An engine stand turns its load on a spindle, and this piece holds the spindle's two bearings. They are taper rollers, 45 x 68 x 15 mm, with cups 12 mm wide. Zero is the centreline of the post below. The cups' inner ends stop at 51 mm in front and 45.3 mm behind. A 55 x 68 x 8 mm shaft seal goes ahead of the front bearing, 2 mm clear of it. The post, 88.9 mm long fore and aft, has a saddle for an 82.55 mm round and is welded on. Behind, a gearbox wall 6.35 mm thick with a 78 mm hole locates on this piece; its front face is at 54 mm and must seat elsewhere, not here. Loads are 11.4 kN on the front bearing and 8.5 kN on the rear. The bearings need regreasing. Turning bolts sweep past 91 mm in front. 1,000 a year.

It has to weld to the post and still hold bearing fits, so it is thick S355 tube, 82.55 mm outside with an 11.1 mm wall, turned to 136.3 mm long. The cup seats are bored after welding, each from its own end, to 67.96 mm for a press fit. The bore between them is 62 mm, which leaves 3 mm shoulders for the cups.

The front seat is 25 mm deep and takes seal, gap and bearing in one diameter. The rear one is 15 mm deep.

The rear end is turned down to a 77.85 mm spigot, 6.85 mm long. That is 0.5 mm more than the gearbox wall, so the wall never touches the shoulder. The metal round the rear cup is still 4.9 mm thick there. An M6 hole between the bearings takes a grease nipple. Seats, spigot and M6 thread are masked for powder coating: a coat of 0.08 mm a side would use up the spigot's 0.15 mm of play in the gearbox wall.

The part in CadQuery (millimetres):

```python
"""Sleeve. Its front end is at z = 0, 76 mm ahead of the post's centreline, and z runs rearward."""

import cadquery as cq

PLATE_10 = 9.53
POST = (88.9, 50.8)
SLEEVE_D, SLEEVE_X = 82.55, -76
SLEEVE_BORE = 62
SPIGOT_D = 78
NIPPLE_X = -8
CUP_D = 68
SPINDLE_T = 15
CUP_PRESS = 0.04  # P7
SEAT_D = CUP_D - CUP_PRESS
SEAL_W, SEAL_GAP = 8, 2
FRONT_SEAT_L = SEAL_W + SEAL_GAP + SPINDLE_T
SPIGOT_PLAY = 0.15
BOX_WALL = 6.35
BOX_FRONT = POST[0] / 2 + PLATE_10
SPIGOT_L = BOX_WALL + 0.5  # the housing seats on its pad, clear of the sleeve's shoulder
SLEEVE_END = BOX_FRONT + BOX_WALL
SLEEVE_L = SLEEVE_END - SLEEVE_X

sleeve = (
    cq.Workplane("XY")
    .circle(SLEEVE_D / 2)
    .extrude(SLEEVE_L - SPIGOT_L)
    .faces("<Z").edges().chamfer(1.5)
    .faces(">Z").workplane()
    .circle((SPIGOT_D - SPIGOT_PLAY) / 2)
    .extrude(SPIGOT_L)
    .faces(">Z").workplane()
    .cboreHole(SLEEVE_BORE, SEAT_D, SPINDLE_T)
    .faces("<Z").workplane()
    .hole(SEAT_D, FRONT_SEAT_L)
    .faces("<Z or >Z").edges(cq.selectors.RadiusNthSelector(0)).chamfer(1)
)

# M6 for the grease nipple
nipple_hole = (
    cq.Workplane("YZ", origin=(0, 0, NIPPLE_X - SLEEVE_X))
    .circle(6 / 2)
    .extrude(SLEEVE_D)
)

result = sleeve.cut(nipple_hole)
```
